A small air cylinder lowers a plastic roller onto a carton to hold a seal while its edge is folded. I need the part that holds the roller below the cylinder's plate.

All sizes are from the roller's axis.
- Roller: 28 mm diameter, tread 11 wide, hub 15.4 long, running on a 4 mm dowel 32 mm long that must stay put.
- Plate: underside 26 mm above, 20 mm wide in the direction of carton travel. Two M3 screws, 11 mm to each side along the roller's axis, reach 6 mm below it.
- With the cylinder right down, a fixed folding block beside the carton comes up to 5 mm below the axis, partly under this part.

The roller pushes up with 10 N, 13 at most, in dry air. Two per machine, 40 a year.

The load is tiny; the folding block and the dowel set the shape. It is an inverted U milled from 6061-T6, 32 mm wide like the dowel and 20 mm deep like the plate.

A 16 mm slot takes the 15.4 mm hub with 0.6 mm of side play and leaves two 8 mm arms. The slot's roof is 17 mm above the axis, 3 mm clear of the roller. The arms end 4 mm below the axis, which leaves 1 mm over the folding block and lets the roller stand 10 mm proud. Only 2 mm of metal remains under the dowel, but the roller pushes the dowel upward, into the solid part.

The dowel hole is 3.98 mm through both arms, so the dowel is held by its press fit and the roller turns on it. The M3 threads are 7 mm deep from the top and stay in the 9 mm of metal above the slot.

CAD program (CadQuery, mm):

```python
"""Roller fork."""

import cadquery as cq

PITCH = {3: 0.5, 4: 0.7, 5: 0.8, 6: 1, 8: 1.25, 12: 1.75}
CARTON_H = 26
OVERTRAVEL = 2  # the roller meets the carton this far before the cylinder's stroke ends
BELT_Z = 1093
CARTON_TOP = BELT_Z + CARTON_H
FOLD_PLATE_Z = 1157
FORK_SCREWS = (-11, 11)
FORK_W = 32
FORK_T = 20
FORK_Z = 1127
FORK_GAP = 16
FORK_THROAT = 1148
PRESS_ROLLER_D = 28
PRESS_PIN = 4
PRESS_ROLLER_Z = CARTON_TOP - OVERTRAVEL + PRESS_ROLLER_D / 2


def taps(body, points, d, depth):
    """Blind threads, drilled three pitches deeper than they are tapped."""
    return body.pushPoints(points).cboreHole(round(d - PITCH[d], 1), d, depth, depth + 3 * PITCH[d])


top, throat, low = FOLD_PLATE_Z - PRESS_ROLLER_Z, FORK_THROAT - PRESS_ROLLER_Z, FORK_Z - PRESS_ROLLER_Z
fork = (
    cq.Workplane("XY", origin=(0, 0, low))
    .rect(FORK_W, FORK_T)
    .extrude(top - low)
    .cut(cq.Workplane("XY", origin=(0, 0, low)).rect(FORK_GAP, FORK_T).extrude(throat - low))
)
fork = taps(fork.faces(">Z").workplane(origin=(0, 0, top)), [(x, 0) for x in FORK_SCREWS], 3, 7)
fork = fork.faces(">X").workplane(origin=(FORK_W / 2, 0, 0)).hole(PRESS_PIN - 0.02, FORK_W)

result = fork
```
